The upper shell of a micro servo, 200,000 a year, guides the output shaft and bolts to a tray at z 13.6 mm with 2 mm screws 27.6 mm apart about x 6.5 (z from the base, x from the output axis). It meets a 23 × 10 mm shell, x -5 to 18, at z 11.1, whose locating lips stand 0.6 mm up inside its walls with 0.05 mm of play, and covers an output wheel of radius 3.68 up to z 18.4 with a 5.4 mm shoulder at 18.55, a 3.9 mm shaft leaving at 21.5, and a 40 degree lug of radius 2.8 up to z 20.45, pointing to -x at centre, to be stopped 100 degrees each way at 90 N mm; pins of 1 mm (x 4.8, top 19.4) and 0.8 mm (x 10.1, top 15.5) need support, their gears ending at z 18.45 (radius 1.92) and 12.8 (radius 3.12). It also covers wheels of radius 3.84 (x 0, up to z 12.8), 4.04 and 3.62 (both x 4.8, up to z 11.65 and 14.75), and a motor pinion of radius 1.08 (x 13.9, up to z 14.2). Screws of 1 mm pass down at (8.4, ±3.7) and arrive from below at (-3.7, 3.7) and (16.7, -3.7), tips at z 13.8; 9 N pulls sideways at z 24.6.

The shaft runs directly in this shell, so I mould it in unfilled nylon, which makes a fair plain bearing when greased. The outside is drafted both ways from the ears' underside, where the mould parts.

The tower follows the gears in two steps: two lobes round the wheel and its pinion, then a collar with a 3.93 mm bore. The same core forms the bore and both pin sockets, which keeps their centres true.

Two ribs inside the collar stop the lug. At a mean radius of 2.45 mm they take 90 / 2.45 = 37 N. Their lower ends stand 0.05 mm above the shaft's shoulder and take a pull on the shaft.

The ears are 6 mm wide and 1 mm thick. Their holes are 2.2 mm, which leaves a 2 mm screw 0.1 mm all round for error in the 27.6 mm pitch; 2.0 mm would leave it none. Worst is a 9 N pull across the case, 11 mm above the tray: it twists each ear with 99 / 2 = 50 N mm, or 50 / (0.3 × 6 × 1²) = 28 MPa in shear, which must be tested.

CAD program (build123d, mm):

```python
"""Top case."""

import math
from build123d import *

LEAD_END, MOTOR_END = -5.0, 18.0
THICKNESS = 10.0
CORNER_R = 0.9
EDGE_R = 0.35
WALL, INNER_R = 0.8, 0.25
DRAFT, CORE_DRAFT = 0.6, 1.0  # degrees
UPPER_SEAM = 11.1  # level with the gear deck
WELL = 10.7
TOP = 15.7
LENGTH, MIDDLE = MOTOR_END - LEAD_END, (LEAD_END + MOTOR_END) / 2
ROOF = TOP - WALL
TOWER_R, LOBE_R, TOWER_TOP = 4.7, 2.9, 19.1
COLLAR_R, COLLAR_TOP = 3.8, 21.5
MAIN_CAP_R, MAIN_CAP_TOP = 1.45, 19.9
FIRST_CAP_R, FIRST_CAP_TOP = 0.8, 16.9
SMALL_EDGE_R = 0.15
FOOT_W, TOWER_FOOT_H = 0.25, 0.7  # blends at the foot of each step
TOWER_ROOF, COLLAR_ROOF = 18.5, 20.5  # inside
PANEL_X, PANEL_L, PANEL_W = 13.9, 5.5, 6.6  # sunk panel over the motor; its rim runs into the first cap
PANEL_RIM, PANEL_RISE, PANEL_SINK = 0.4, 0.5, 0.3
EAR_Z, EAR_T, EAR_W, EAR_SPAN = 13.6, 1.0, 6.0, 32.4
EAR_HOLE, EAR_PITCH = 2.2, 27.6  # for the usual 2 mm servo mounting screws, with 0.1 all round
EAR_BLEND = 0.25
MAIN_X, FIRST_X = 4.8, 10.1
MAIN_PIN, MAIN_PIN_L, MAIN_PIN_Z = 1.0, 12, 7.4  # DIN 6325
FIRST_PIN, FIRST_PIN_L, FIRST_PIN_Z = 0.8, 6, 9.5  # ISO 2338
PIN_ROOM = 0.25  # for the pins' length tolerance: over the first pin, and under the main pin, which is pressed to height
RUN_PLAY, SOCKET_PLAY = 0.03, 0.01  # across a running bore, and across a pin's upper socket
THRUST_PLAY = 0.05  # at each end of a gear
SIDE_PLAY = 0.05
CLEAR = 0.15
LEAD_IN, SMALL_LEAD_IN = 0.3, 0.15  # the small one where both pieces have one
WHEEL_ROOM = 0.2
BOSS_WALL = 0.7
STUB = (25, 2.15)  # the steep angle and the shifts give the loaded plastic teeth thick roots
FULL, LONG = (20, 2.25), (25, 2.3)  # the two fine stages stay in mesh when the nylon case swells in damp air
WHEEL_1 = (0.2, 30, -0.55, 1.15, FULL)
WHEEL_2 = (0.2, 39, -0.4, 1.1, LONG)
WHEEL_3 = (0.25, 29, -0.2, 1.05, STUB)
FACE_2 = 0.8
FACE_3 = 0.95
FACE_4 = 1.75
OUTPUT_FACE = 3.45
LEVEL_1 = WELL + CLEAR  # undersides of the wheels
LEVEL_2 = LEVEL_1 + FACE_2 + WHEEL_ROOM
LEVEL_3 = LEVEL_2 + FACE_3 + WHEEL_ROOM
LEVEL_4 = LEVEL_3 + FACE_4 + WHEEL_ROOM
GEAR_1_TOP = LEVEL_3 - WHEEL_ROOM
SHAFT_D = 3.9
SHOULDER_H = 0.15
TRAVEL, OVERTRAVEL = 90, 10  # the controller's range each way, and how far beyond it the stops stand
LUG_ANGLE = 40
STOP_ANGLE = 30
SCREW_INSET, TOP_SCREW_X = 1.3, 8.4
SCREW_CLEAR = 1.2
SCREW_PILOT = 0.8
SCREW_TIP_ROOM = 0.7
SCREW_BOSS_R = 1.25
BASE_SCREW_SINK = 0.8
BASE_SCREW_L = 13
SCREW_Y = THICKNESS / 2 - SCREW_INSET
TOP_SCREWS = [(TOP_SCREW_X, -SCREW_Y), (TOP_SCREW_X, SCREW_Y)]
BASE_SCREWS = [(LEAD_END + SCREW_INSET, SCREW_Y), (MOTOR_END - SCREW_INSET, -SCREW_Y)]
UP = (Align.CENTER, Align.CENTER, Align.MIN)
ONWARD = (Align.MIN, Align.CENTER)


def level(z):
    return Plane.XY.offset(z)


def polar(r, degrees):
    return (r * math.cos(math.radians(degrees)), r * math.sin(math.radians(degrees)))


def outline(z, inset=0.0):
    """The case's plan at height z, moved in by inset."""
    with BuildSketch(level(z)) as plan:
        with Locations((MIDDLE, 0)):
            RectangleRounded(LENGTH - 2 * inset, THICKNESS - 2 * inset, max(CORNER_R - inset, EDGE_R))
    return plan.sketch


def screw_boss(x, y, r):
    """The plan of a boss round a screw, run out to the side wall, and for a base screw to the end wall too."""
    to_end = math.copysign(SCREW_INSET, x - MIDDLE) if (x, y) in BASE_SCREWS else 0
    with BuildSketch() as plan:
        with Locations((x + to_end / 2, y + math.copysign(SCREW_INSET, y) / 2)):
            RectangleRounded(2 * r + abs(to_end), 2 * r + SCREW_INSET, r - SIDE_PLAY)
    return plan.sketch


def pocket(z_mouth, z_floor, screws, boss_r):
    """The room inside a shell's walls and screw bosses, drafted and rounded at its floor, as a solid to subtract."""
    with BuildPart() as room:
        extrude(outline(z_mouth, WALL), z_floor - z_mouth, taper=DRAFT)
        fillet(room.edges().group_by(Axis.Z)[-1 if z_floor > z_mouth else 0], INNER_R)
        with BuildSketch(level(z_mouth)):
            for x, y in screws:
                add(screw_boss(x, y, boss_r))
        extrude(amount=z_floor - z_mouth, taper=-DRAFT, mode=Mode.SUBTRACT)
    return room.part


def tower(z, inset=0.0):
    """The two lobes over the output wheel and its pinion."""
    with BuildSketch(level(z)) as plan:
        Circle(TOWER_R - inset)
        with Locations((MAIN_X, 0)):
            Circle(LOBE_R - inset)
    return plan.sketch


def sector(z, inner, outer, middle, width):
    """A part of a ring about the output axis; angles in degrees."""
    a, b = middle - width / 2, middle + width / 2
    with BuildSketch(level(z)) as plan:
        with BuildLine():
            Line(polar(inner, a), polar(outer, a))
            ThreePointArc(polar(outer, a), polar(outer, middle), polar(outer, b))
            Line(polar(outer, b), polar(inner, b))
            ThreePointArc(polar(inner, b), polar(inner, middle), polar(inner, a))
        make_face()
    return plan.sketch


def tip_radius(gear):
    module, count, shift, addendum, _ = gear
    return module * (count / 2 + shift + addendum)


def hole(d, z_mouth, z_end, lead_in=LEAD_IN):
    """A pin hole along z with a chamfered mouth, as a solid to subtract."""
    way = math.copysign(lead_in, z_end - z_mouth)
    with BuildPart() as pin:
        with BuildSketch(Plane.XZ):
            Polygon((0, z_mouth), (d / 2 + lead_in, z_mouth), (d / 2, z_mouth + way), (d / 2, z_end), (0, z_end), align=None)
        revolve(axis=Axis.Z)
    return pin.part


def post(r, z_root, z_end, edge_r=0.0):
    """A drafted round boss of radius r at its root, with its free end rounded by edge_r."""
    with BuildPart() as boss:
        with BuildSketch(level(z_root)):
            Circle(r)
        extrude(amount=z_end - z_root, taper=CORE_DRAFT)
        if edge_r:
            fillet(boss.edges().group_by(Axis.Z)[-1 if z_end > z_root else 0], edge_r)
    return boss.part


def foot(r, z, height):
    """A hollow blend that rises from z round a boss of radius r."""
    toe, heel = (r + FOOT_W, z), (r - SIDE_PLAY / 2, z + height)
    with BuildPart() as blend:
        with BuildSketch(Plane.XZ):
            with BuildLine():
                Polyline(heel, (0, z + height), (0, z), toe)
                SagittaArc(toe, heel, FOOT_W / 5)
            make_face()
        revolve(axis=Axis.Z)
    return blend.part


with BuildPart() as case:
    # Deck and skirt, drafted both ways from the ears' underside
    extrude(outline(EAR_Z), TOP - EAR_Z, taper=DRAFT)
    fillet(case.edges().group_by(Axis.Z)[-1], EDGE_R)
    extrude(outline(EAR_Z), UPPER_SEAM - EAR_Z, taper=DRAFT)

    # Ears
    with BuildPart() as ears:
        with BuildSketch(level(EAR_Z)):
            with Locations((MIDDLE, 0)):
                SlotOverall(EAR_SPAN, EAR_W)
        extrude(amount=EAR_T, taper=CORE_DRAFT)
        fillet(ears.edges().group_by(Axis.Z)[-1], SMALL_EDGE_R)
        with Locations(*[(MIDDLE + side * EAR_PITCH / 2, 0, EAR_Z + EAR_T) for side in (-1, 1)]):
            Hole(EAR_HOLE / 2, EAR_T)

    # Blends at the ears' roots
    with BuildSketch(Plane.XZ):
        with Locations((MIDDLE, EAR_Z + EAR_T / 2)):
            Rectangle(LENGTH + 2 * EAR_BLEND, EAR_T + 2 * EAR_BLEND)
            with GridLocations(LENGTH + 2 * EAR_BLEND, EAR_T + 2 * EAR_BLEND, 2, 2):
                Circle(EAR_BLEND, mode=Mode.SUBTRACT)
    extrude(amount=EAR_W / 2 - 2 * SMALL_EDGE_R, both=True)

    # Tower in two steps, each blended at its foot, and the caps over the two gear pins
    with BuildPart() as step:
        extrude(tower(ROOF), TOWER_TOP - ROOF, taper=DRAFT)
        fillet(step.edges().group_by(Axis.Z)[-1], EDGE_R)
    add(foot(TOWER_R, TOP - FOOT_W, TOWER_FOOT_H))
    add(post(COLLAR_R, TOWER_TOP, COLLAR_TOP, EDGE_R))
    add(foot(COLLAR_R, TOWER_TOP, FOOT_W))
    with Locations((MAIN_X, 0)):
        add(foot(LOBE_R, TOP - FOOT_W, TOWER_FOOT_H))
        add(post(MAIN_CAP_R, TOWER_TOP, MAIN_CAP_TOP, SMALL_EDGE_R))
    with Locations((FIRST_X, 0)):
        add(post(FIRST_CAP_R, TOP, FIRST_CAP_TOP, SMALL_EDGE_R))

    # Sunk panel with its rim
    with BuildSketch(level(TOP)):
        with Locations((PANEL_X, 0)):
            RectangleRounded(PANEL_L + 2 * PANEL_RIM, PANEL_W + 2 * PANEL_RIM, SMALL_EDGE_R + PANEL_RIM)
    extrude(amount=PANEL_RISE, taper=CORE_DRAFT)
    with BuildSketch(level(TOP + PANEL_RISE)):
        with Locations((PANEL_X, 0)):
            RectangleRounded(PANEL_L, PANEL_W, SMALL_EDGE_R)
    extrude(amount=-PANEL_RISE - PANEL_SINK, taper=CORE_DRAFT, mode=Mode.SUBTRACT)

    # Gear chamber: the screw bosses are relieved for the wheels, and the roof steps down under the panel
    add(pocket(UPPER_SEAM, ROOF, TOP_SCREWS + BASE_SCREWS, SCREW_BOSS_R), mode=Mode.SUBTRACT)
    for x, wheel, z in ((0, WHEEL_3, LEVEL_3), (MAIN_X, WHEEL_2, LEVEL_2), (FIRST_X, WHEEL_1, LEVEL_3)):
        with Locations((x, 0, UPPER_SEAM)):
            Cylinder(tip_radius(wheel) + CLEAR, z - UPPER_SEAM, align=UP, mode=Mode.SUBTRACT)
    extrude(tower(ROOF - INNER_R, WALL), TOWER_ROOF - ROOF + INNER_R, taper=DRAFT, mode=Mode.SUBTRACT)
    add(post(COLLAR_R - WALL, TOWER_ROOF, COLLAR_ROOF, SMALL_EDGE_R), mode=Mode.SUBTRACT)
    with BuildSketch(level(ROOF)):
        add(outline(0, WALL / 2))
        with Locations((PANEL_X - PANEL_L / 2 - PANEL_RIM, 0)):
            Rectangle(LENGTH, THICKNESS, align=ONWARD, mode=Mode.INTERSECT)
    extrude(amount=-PANEL_SINK)

    # Output bearing and pin sockets; the output shaft and the first pin enter first and line up the main pin
    add(hole(SHAFT_D + RUN_PLAY, COLLAR_ROOF, COLLAR_TOP), mode=Mode.SUBTRACT)
    with Locations((MAIN_X, 0)):
        add(hole(MAIN_PIN + SOCKET_PLAY, TOWER_ROOF, MAIN_PIN_Z + MAIN_PIN_L + SIDE_PLAY, SMALL_LEAD_IN), mode=Mode.SUBTRACT)
    with Locations((FIRST_X, 0)):
        thrust = GEAR_1_TOP + THRUST_PLAY
        add(post(FIRST_PIN / 2 + BOSS_WALL, ROOF, thrust))
        add(hole(FIRST_PIN + SOCKET_PLAY, thrust, FIRST_PIN_Z + FIRST_PIN_L + PIN_ROOM + CLEAR), mode=Mode.SUBTRACT)

    # Two stop ribs for the output gear's lug, beyond the travel; their lower ends take a pull on the shaft
    rib_end = LEVEL_4 + OUTPUT_FACE + SHOULDER_H + THRUST_PLAY
    for side in (-1, 1):
        place = 180 + side * (TRAVEL + OVERTRAVEL + LUG_ANGLE / 2 + STOP_ANGLE / 2)
        extrude(sector(rib_end, SHAFT_D / 2 + CLEAR, COLLAR_R - WALL / 2, place, STOP_ANGLE), COLLAR_ROOF + LEAD_IN - rib_end)

    # Clearance holes for the top screws, and pilots for the base screws
    with Locations(*[(x, y, TOP) for x, y in TOP_SCREWS]):
        Hole(SCREW_CLEAR / 2, TOP - UPPER_SEAM)
    with Locations(*BASE_SCREWS):
        add(hole(SCREW_PILOT, UPPER_SEAM, BASE_SCREW_SINK + BASE_SCREW_L + SCREW_TIP_ROOM, SMALL_LEAD_IN), mode=Mode.SUBTRACT)

result = case.part
```
